This gearbox case lifts a sewer robot's cutting arm and seals the drive from sewage. Datum is the arm's axis, crosswise. A worm runs lengthwise 50 mm above it in two 15 x 35 x 11 bearings, 26 to 37 mm ahead and behind, set by an M36 x 1 ring from the rear. It drives an 18 mm wide sector of 41 mm radius, its rim chamfered 1.5 mm, which swings 70° and needs a stop 1° beyond each end. The 20 mm arm shaft needs 28 x 12 bushes and two 20 x 30 x 4 seals a side. The case mounts on a face 62 mm behind, with M6 threads 37 mm either side, 66 and 22 up, and 5 mm dowels 38 out, 44 up. A guide bar pivots on an M12 x 1.25 pin on the right, 24 behind and 54 up, with up to 2.7 kN. Bars pass 30 mm either side; a camera sits 75 up. Peak torque is 120 N·m. Quantity: 40 a year.

At 120 N·m the worm pushes along its axis with 120/0.0375 = 3.2 kN, so its bearings need solid ends. I mill the case from one block of 304, 59 mm wide to pass between the bars. Bare stainless keeps the bores to size, where a coat would change them.

The worm's bore enters from the rear and ends blind, with 13 mm of metal in front. The M36 thread lies at its mouth. The sector comes in from below through a slot 21 mm wide and 88 long, which clears its radius by 3 mm at the middle of each end. In the slot's 8.5 mm corners the sector's chamfered edges clear by only 0.4 mm, and square ones would strike. Four M4 threads and a seal groove take a cover there.

The 19 mm side walls hold bush and seals in line. Two 8 mm holes for stop pins, 31 mm from the axis, run in from the left and end blind, so each pin is held on both sides of the slot. These holes open into the drive, so the pins are set with sealant. The guide pin's M12 hole also breaks through, into the worm's bore 12 mm in and beside the rear bearing: its pin may reach in 11 mm at most, and is set with thread lock, which seals the hole. Only the rear flange is wider, 90 mm and 15 thick, to reach the head's screws.

The model, in CadQuery:

```python
"""Lift housing. Origin on the lift axis."""

from math import cos, degrees, radians, sin
import cadquery as cq

ROLL_Z = 202
LIFT_X, LIFT_Z = 428, 152
ARM_TOP = 70
GUIDE_OFFSET = (-24, 54)  # short side of the parallelogram
LEAD_IN = 0.5
SEAT_GRIP = 0.02
SLIP = 0.03
PITCH = {3: 0.5, 4: 0.7, 5: 0.8, 6: 1, 8: 1.25, 10: 1, 12: 1.25, 14: 1.5, 16: 1.5, 18: 1.5, 20: 1.5, 26: 1.5, 36: 1, 56: 2}
CLEAR = {3: 3.4, 4: 4.5, 5: 5.5, 6: 6.6, 8: 9, 12: 13}
GROOVE = {2: (2.7, 1.5), 3: (4, 2.3)}  # O-ring cord: groove width and depth
DOWEL, DOWEL_DEPTH = 5, 6
BEARING_7202 = (15, 35, 11)
HEAD_X = 343
HEAD_L = 23
SECTOR_HALF = 65.5
LIFT_STOP, LIFT_STOP_R, LIFT_OVERRUN = 8, 31, 1  # the sector meets a pin 1 degree past each end of the lift
ADJUSTER, ADJUSTER_L = 36, 11  # thread of the worm spacer
LIFT_Y, LIFT_FRONT, LIFT_BOTTOM, LIFT_TOP, WORM_BEARING_X = 29.5, 51, -22, 74, 26
LIFT_SEAL = (20, 30, 4)  # two a side, back to back with grease between: the outer lip faces the water
LIFT_SCREWS = [(s * 37, v) for s in (-1, 1) for v in (16, -28)]
LIFT_DOWELS = [(-38, -6), (38, -6)]
SUMP_SCREWS = [(e * 40, s * 22) for e in (-1, 1) for s in (-1, 1)]
GUIDE_THREAD = 12
SIDES = (-1, 1)  # right, left
WORM_Z = ROLL_Z - LIFT_Z
FACE_X = HEAD_X + HEAD_L


def side(s, x, y, z):
    """On side s: local z points outward, local y up."""
    return cq.Plane(origin=(x, s * y, z), xDir=(-s, 0, 0), normal=(0, s, 0))


def polar(r, angle):
    return r * cos(radians(angle)), r * sin(radians(angle))


LIFT_STOPS = [polar(LIFT_STOP_R, 90 + k * (ARM_TOP / 2 + LIFT_OVERRUN + SECTOR_HALF + degrees(LIFT_STOP / 2 / LIFT_STOP_R))) for k in (-1, 1)]


def oblong(length, width, r):
    return cq.Sketch().rect(length, width).vertices().fillet(r)


def round_piece(*points):
    """A round piece, from (diameter, z) pairs."""
    return (
        cq.Workplane("XZ")
        .polyline([(d / 2, z) for d, z in points])
        .close()
        .revolve(360, (0, 0), (0, 1))
        .val()
    )


def drilled(plane, d, depth, points=((0, 0),)):
    return cq.Workplane(plane).pushPoints(points).circle(d / 2).extrude(-depth)


def pointed(plane, d, depth, cone=0.18):
    tool = round_piece((0, 0), (d, 0), (d, -depth), (0, -depth - cone * d))
    return cq.Workplane(plane).eachpoint(tool, True)


def seat(plane, d, depth, points=((0, 0),)):
    """A bore with a lead-in."""
    tool = round_piece((0, 0), (d + 2 * LEAD_IN, 0), (d, -LEAD_IN), (d, -depth), (0, -depth))
    return cq.Workplane(plane).pushPoints(points).eachpoint(tool, True)


def tapped(plane, d, depth, points):
    """A blind thread, with its tap drill three pitches deeper, but 3 mm at most."""
    core, end = round(d - PITCH[d] + 0.01, 1), depth + min(3 * PITCH[d], 3)
    tool = round_piece((0, 0), (d, 0), (d, -depth), (core, -depth), (core, -end), (0, -end - 0.18 * core))
    return cq.Workplane(plane).pushPoints(points).eachpoint(tool, True)


def pocket(plane, shape, depth):
    return cq.Workplane(plane).placeSketch(shape).extrude(-depth)


def seal_groove(plane, length, width, r, cord=2):
    w, depth = GROOVE[cord]
    outer = pocket(plane, oblong(length + w, width + w, r + w / 2), depth)
    inner = pocket(plane, oblong(length - w, width - w, r - w / 2), depth)
    return outer.cut(inner)


mouth = ADJUSTER

rear = FACE_X - LIFT_X
back = cq.Plane(origin=(rear, 0, WORM_Z), xDir=(0, -1, 0), normal=(-1, 0, 0))
bottom = cq.Plane(origin=(0, 0, LIFT_BOTTOM), xDir=(1, 0, 0), normal=(0, 0, -1))

housing = (
    cq.Workplane(origin=(rear, 0, LIFT_BOTTOM))
    .box(LIFT_FRONT - rear, 2 * LIFT_Y, LIFT_TOP - LIFT_BOTTOM, centered=(False, True, False))
    .edges(">X and >Z")
    .fillet(12)
)
flange = cq.Workplane(origin=(rear, 0, 12)).box(15, 90, LIFT_TOP - 12, centered=(False, True, False))
housing = housing.union(flange)

housing = (
    housing
    .cut(drilled(back, BEARING_7202[1], WORM_BEARING_X + BEARING_7202[2] - rear))
    .cut(drilled(back, mouth, ADJUSTER_L + 4))  # M36 x 1
    .cut(drilled(back, 26, WORM_BEARING_X + BEARING_7202[2] + 1 - rear))
    .cut(seal_groove(back, 41, 41, 7))
    .cut(drilled(back, CLEAR[6], 15, LIFT_SCREWS))
    .cut(seat(back, DOWEL + SLIP, DOWEL_DEPTH + 1, LIFT_DOWELS))
)

housing = (
    housing
    .cut(pocket(bottom, oblong(88, 21, 8.5), 52))  # room of the sector
    .cut(pocket(bottom, oblong(62, 21, 8.5), 60))
    .cut(seal_groove(bottom, 94, 27, 11.5))
    .cut(tapped(bottom, 4, 8.5, SUMP_SCREWS))
)

housing = housing.cut(drilled(side(-1, 0, LIFT_Y, 0), 28, 2 * LIFT_Y))
for s in SIDES:
    housing = housing.cut(seat(side(s, 0, LIFT_Y, 0), LIFT_SEAL[1], 2 * LIFT_SEAL[2]))
housing = housing.cut(drilled(side(-1, GUIDE_OFFSET[0], LIFT_Y, GUIDE_OFFSET[1]), GUIDE_THREAD, 16))  # M12 x 1.25
for x, z in LIFT_STOPS:
    housing = housing.cut(pointed(side(1, x, LIFT_Y, z), LIFT_STOP - SEAT_GRIP, 51))

result = housing
```
